Design the plate that closes the top of a quadcopter's body and carries the flight controller. It lies 24 mm from the plate below, and its centre is the datum.

Four arms leave on the diagonals. M3 screws hold their roots and the spacers behind them, 12 mm to either side of each arm's line, at 78.5 and 56.5 mm out. An arm screw's head needs the line free beyond 87 mm. Four posts for a deck above take M3 screws at x = ±20, y = ±58. Boards fit M3 squares of 30.5 and 45 mm. Below it, at x = ±27.5, y = ±35, are screws that a 2 mm hex key must reach with the body closed. Aerials leave near the edges at x = ±61.5, y = ±6, through 4 mm holes.

Under proof thrust each arm loads the plate with 183 N in its plane. The plate must not conduct. Yearly need: 400.

Nearly all the load here is in the plane, so thin sheet is enough. I choose 1.5 mm phenolic laminate, which insulates the boards and is drilled and routed with no tooling. Two M3 screws share an arm's 183 N: 183 / (2 x 3 x 1.5) = 20 MPa of bearing, well under the laminate's strength of about 100 MPa.

A 135 mm square, cut flat across the corners at 82.5 mm, encloses every screw and stops short of the arm screws' heads. M3 holes are 3.2 mm. The 45 mm board pattern is made as diagonal slots reaching in to 38 mm, so odd boards fit too.

Four 4 mm holes stand over the hidden screws and pass the key but not a screw head. Four more of 4 mm take the aerials. Ports of 15 mm on the diagonals pass wires, and 3 mm slots take straps. A 14 mm hole and four arc-shaped windows open the centre.

The part in build123d (millimetres):

```python
"""Upper plate."""

import math
from build123d import *

ARM_ANGLES = (225, 315, 45, 135)
SHEET = 1.5
M3_CLEAR = 3.2
BODY_W, CORNER_RADIUS, BODY_FILLET = 135, 82.5, 4
ROOT_SCREW_RADIUS, POST_RADIUS, ROOT_SCREW_Y = 78.5, 56.5, 12
PORT_D, PORT_RADIUS = 15, 70.5
HUB_D, PETAL_RADII, PETAL_WEB, PETAL_FILLET = 14, (9, 17.5), 4, 1.5
STACK_SMALL, STACK_SLOT = 30.5, (38, 45)  # flight controller standards: M3 on squares of 30.5 and 45
STRAP_W, SIDE_STRAP_X, SIDE_STRAP_L, END_STRAP_Y, END_STRAP_L = 3, 22.5, 25, 44, 40
AERIAL_HOLE_D, AERIAL_HOLE_PITCH = 4, (123, 12)
DRIVER_HOLE_D = 4
TRAY_PITCH = (55, 70)
DECK_PITCH = (40, 116)


def corners(pitch_x, pitch_y):
    """The four corners of a centred hole pattern."""
    return [(i * pitch_x / 2, j * pitch_y / 2) for i, j in ((-1, -1), (1, -1), (1, 1), (-1, 1))]


def turned(x, y, angle):
    """The point x, y turned about the origin."""
    a = math.radians(angle)
    return (x * math.cos(a) - y * math.sin(a), x * math.sin(a) + y * math.cos(a))


def arm_pairs(radius):
    """Two points astride each arm, at that radius."""
    return [turned(radius, side * ROOT_SCREW_Y, angle) for angle in ARM_ANGLES for side in (-1, 1)]


ROOT_SCREWS = arm_pairs(ROOT_SCREW_RADIUS)
BODY_POSTS = arm_pairs(POST_RADIUS)
TRAY_POSTS = corners(*TRAY_PITCH)
DECK_POSTS = corners(*DECK_PITCH)


def centre_plate_sketch():
    """Outline, arm screws, wire ports, strap slots and board patterns."""
    with BuildSketch() as petals:
        Circle(PETAL_RADII[1])
        Circle(PETAL_RADII[0], mode=Mode.SUBTRACT)
        for angle in (0, 90):
            Rectangle(BODY_W, PETAL_WEB, rotation=angle, mode=Mode.SUBTRACT)
        fillet(petals.vertices(), PETAL_FILLET)
    with BuildSketch() as plate:
        Rectangle(BODY_W, BODY_W)
        Rectangle(2 * CORNER_RADIUS, 2 * CORNER_RADIUS, rotation=45, mode=Mode.INTERSECT)
        fillet(plate.vertices(), BODY_FILLET)
        Circle(HUB_D / 2, mode=Mode.SUBTRACT)
        add(petals.sketch, mode=Mode.SUBTRACT)
        with PolarLocations(PORT_RADIUS, 4, 45):
            Circle(PORT_D / 2, mode=Mode.SUBTRACT)
        near, far = (side / math.sqrt(2) for side in STACK_SLOT)
        with PolarLocations((near + far) / 2, 4, 45):
            SlotCenterToCenter(far - near, M3_CLEAR, mode=Mode.SUBTRACT)
        with PolarLocations(SIDE_STRAP_X, 2):
            SlotOverall(SIDE_STRAP_L, STRAP_W, rotation=90, mode=Mode.SUBTRACT)
        with PolarLocations(END_STRAP_Y, 2, 90):
            SlotOverall(END_STRAP_L, STRAP_W, rotation=90, mode=Mode.SUBTRACT)
        with Locations(*ROOT_SCREWS, *BODY_POSTS, *corners(STACK_SMALL, STACK_SMALL)):
            Circle(M3_CLEAR / 2, mode=Mode.SUBTRACT)
    return plate.sketch


with BuildPart() as plate:
    with BuildSketch():
        add(centre_plate_sketch())
        with Locations(*DECK_POSTS):
            Circle(M3_CLEAR / 2, mode=Mode.SUBTRACT)
        with Locations(*corners(*AERIAL_HOLE_PITCH)):
            Circle(AERIAL_HOLE_D / 2, mode=Mode.SUBTRACT)
        with Locations(*TRAY_POSTS):  # a driver reaches these screws with the body closed
            Circle(DRIVER_HOLE_D / 2, mode=Mode.SUBTRACT)
    extrude(amount=SHEET)

result = plate.part
```
